At each end of a stage's carriage, a lifted steel sealing band has to be laid flat again. The part that does this rides in a slot of the carriage cover and is pushed down by springs.

Datum: the middle of the band's top face, z up, y across the stage. The band is 100 wide and runs under the part at up to 500 mm/s, in either direction. The slot is 7.4 wide and 115.4 long, with its ceiling at z 11.25. Round y 0 it widens to 8.6, at full width over 5 mm, for the stub of a moulding's gate on either side. Two springs, 4 mm outside, stand at y ±32; they press with 6.4 N each at 12 long, with their upper ends at z 14.25. Shoulder screws, 4 mm thick, hang from the ceiling at y ±54; their 7 mm heads begin at z 5.25 and end at z 2.25. The part must stay in the cover when that is lifted off. Dust; 1,000 a year.

This is a sliding shoe, so it is moulded in acetal. The foot is 98 mm long, nearly the band's width, and 7 mm wide. Its lower edges have a 2.5 mm radius, so the band can run in from either side without catching.

An ear 2 mm thick at each end takes a shoulder screw through a 4.5 mm hole. In use the ears ride 1.75 mm above the screw heads, so the springs and not the screws set the pressure. With the cover off, the heads catch the ears. The foot stops at y ±49, 1.5 mm short of the heads.

Spring pockets of 4.6 mm end 2.25 mm above the band, which gives the springs their 12 mm. Between and beyond them the body is hollowed from above to walls of about 1.5 mm, so it cools straight. The sides of the foot and of the hollows have 1° of draft; the outside of the back is straight, but only 2 mm high. The gate goes at the middle of a long side, where the slot is wider and a stub of up to 0.6 mm stays clear.

The model, in build123d:

```python
"""Presser. Its rounded foot lies on the band at z = 0."""

from build123d import *

SIDES = (-1, 1)
LEAD_IN = 0.5  # chamfer round the top of the back
DRAFT, MOULD_R = 1, 0.6  # of the mouldings: degrees, and the radius in their inside corners
PRESSER_W = 7
PRESSER_L = 98
PRESSER_H = 9
PRESSER_R = 2.5
PRESSER_FLOOR = 2.25
PRESSER_CORE = 4
EAR_Y = 54
EAR_T = 2
EAR_HOLE = 4.5
EAR_SPAN = 2 * EAR_Y + PRESSER_W
SPRING_Y = 32
SPRING_HOLE = 4.6


def presser_cores():
    """The presser's hollows, the two pockets of its springs, and the holes of its ears."""
    rib = 1.5
    middle = 2 * SPRING_Y - SPRING_HOLE - 2 * rib
    end = PRESSER_L / 2 - SPRING_Y - SPRING_HOLE / 2 - 2 * rib
    with BuildPart() as cores:
        with BuildSketch(Plane.XY.offset(PRESSER_H)):
            with Locations(*[(0, s * (middle + rib) / 4) for s in SIDES]):
                SlotOverall((middle - rib) / 2, PRESSER_CORE, rotation=90)
            with Locations(*[(0, s * (PRESSER_L / 2 - rib - end / 2)) for s in SIDES]):
                SlotOverall(end, PRESSER_CORE, rotation=90)
        extrude(amount=PRESSER_FLOOR - PRESSER_H, taper=DRAFT)
        fillet(cores.edges().group_by(Axis.Z)[0], MOULD_R)
        with BuildSketch(Plane.XY.offset(PRESSER_H)):
            with Locations(*[(0, s * SPRING_Y) for s in SIDES]):
                Circle(SPRING_HOLE / 2)
        extrude(amount=PRESSER_FLOOR - PRESSER_H, taper=DRAFT)
        with BuildSketch(Plane.XY.offset(PRESSER_H)):
            with Locations(*[(0, s * EAR_Y) for s in SIDES]):
                Circle(EAR_HOLE / 2)
        extrude(amount=-EAR_T, taper=DRAFT)
    return cores.part


with BuildPart() as presser:
    with BuildSketch(Plane.XY.offset(PRESSER_H - EAR_T)):
        SlotOverall(PRESSER_L, PRESSER_W, rotation=90)
    extrude(amount=EAR_T - PRESSER_H, taper=DRAFT)
    fillet(presser.edges().group_by(Axis.Z)[0], PRESSER_R)
    with BuildSketch(Plane.XY.offset(PRESSER_H - EAR_T)):  # the back, with its two ears
        SlotOverall(EAR_SPAN, PRESSER_W, rotation=90)
    extrude(amount=EAR_T)
    chamfer(presser.edges().group_by(Axis.Z)[-1], LEAD_IN)
    add(presser_cores(), mode=Mode.SUBTRACT)

result = presser.part
```
